Hold a 19 kg starter battery down on the deck of a field machine that jolts over ruts. One is needed per machine, 25 a year.

- The battery is 175 wide, 278 long and 190 high. It may be up to 3 mm lower than that.
- Stops on the deck already hold it lengthways. This part holds it down and sideways.
- Two foam pads, 40 square and 20 thick, are stuck under this part. Their middles lie 64.5 mm each side of the battery's middle. They should be squeezed by 5 to 8 mm.
- The deck has two M8 threads, 113.5 each side of the battery's middle, halfway along it.
- The terminals stand near the battery's ends, 110 mm from there, and must stay free.
- A jolt lifts the battery with about 600 N.
- Acid mist and damp.

At 25 a year, a length of flat bar and four bends are the cheapest way. I use 40 x 3 mm S235, bent into a bridge with two feet, drilled, then zinc-plated against damp. Acid mist eats zinc, so plating alone misses that need: the strap must also get a coat of epoxy powder over the zinc before it is fitted. That takes about 0.1 mm of the play on each side.

It crosses the battery halfway along. At 40 wide it stays 90 mm from the terminals' middles.

The inside height is 202. Over a 190 battery the 20 mm pads have 12 left, so they are squeezed by 8. Over one 3 mm lower they still give 5.

Inside it is 176 wide, so the uprights hold the battery sideways with 0.5 mm of play on each side, about 0.4 mm once coated.

Each pad lifts with 300 N, about 24 mm from its upright. The bar has 40 x 3² / 6 = 60 mm³, so it sees about 120 MPa, half of what S235 stands. The feet see at most 155 MPa, at their 9 mm bolt holes, which also lie 24 mm out and leave 46.5 mm³.

CAD program (build123d, mm):

```python
"""Battery strap."""

from build123d import *

SIDES = (-1, 1)
CLEAR = {3: 3.4, 4: 4.5, 5: 5.5, 6: 6.6, 8: 9, 10: 11, 12: 13.5, 16: 17.5}
RAIL_Z = 900
DECK_T = 5
DECK_Z = RAIL_Z + DECK_T
HERE = Location()
BATTERY, BATTERY_SIZE = Pos(520, -730, DECK_Z), (175, 278, 190)  # EN 50342 size L3
STRAP_W, STRAP_T, STRAP_PLAY = 40, 3, 0.5
STRAP_PAD_T, STRAP_SQUEEZE = 20, 8  # the strap squeezes two foam pads onto the battery, which may be 3 lower than its size
STRAP_H = BATTERY_SIZE[2] + STRAP_PAD_T - STRAP_SQUEEZE
STRAP_PATH = [(s * (BATTERY_SIZE[0] / 2 + x), STRAP_T + z) for s in SIDES for x, z in ((40, 0), (STRAP_T + STRAP_PLAY, 0), (STRAP_T + STRAP_PLAY, STRAP_H))[::-s]]
STRAP_BOLTS = [BATTERY * Pos(k * (BATTERY_SIZE[0] / 2 + 26), 0, STRAP_T) for k in SIDES]


def outline(corners, plane=Plane.XY):
    """A sketch through corners (u, v) or (u, v, radius)."""
    with BuildSketch(plane) as sketch:
        Polygon(*[c[:2] for c in corners], align=None)
        for u, v, radius in (c for c in corners if len(c) > 2):
            fillet(sketch.vertices().sort_by_distance((u, v, 0))[0], radius)
    return sketch.sketch


def plate(corners, plane, thickness, mode=Mode.ADD):
    extrude(outline(corners, plane), thickness, dir=plane.z_dir, mode=mode)


def drill(d, seats, depth=30, frame=HERE):
    """Holes along screws; frame is the piece's own place where the seats are the machine's."""
    with Locations(*[frame.inverse() * s * Pos(Z=0.5) for s in seats]):
        Cylinder(d / 2, depth + 0.5, align=(Align.CENTER, Align.CENTER, Align.MAX), mode=Mode.SUBTRACT)


def strip(path, thickness, radius):
    """The section of a folded strip: one face follows the path, the metal lies to its right."""
    ways = [(Vector(b) - Vector(a)).normalized() for a, b in zip(path, path[1:])]
    near, far = [], []
    for point, before, after in zip(path, [ways[0], *ways], [*ways, ways[-1]]):
        across = Vector(before.Y + after.Y, -before.X - after.X) * (thickness / (1 + before.dot(after)))
        bend = before.cross(after).Z
        radii = [(), ()] if abs(bend) < 1e-9 else [(radius,), (radius + thickness,)][::1 if bend > 0 else -1]
        near.append((*point, *radii[0]))
        far.append((point[0] + across.X, point[1] + across.Y, *radii[1]))
    return near + far[::-1]


with BuildPart() as p:
    plate(strip(STRAP_PATH, STRAP_T, STRAP_T), Plane.XZ.offset(-STRAP_W / 2), STRAP_W)
    drill(CLEAR[8], STRAP_BOLTS, 5, BATTERY)

result = p.part
```
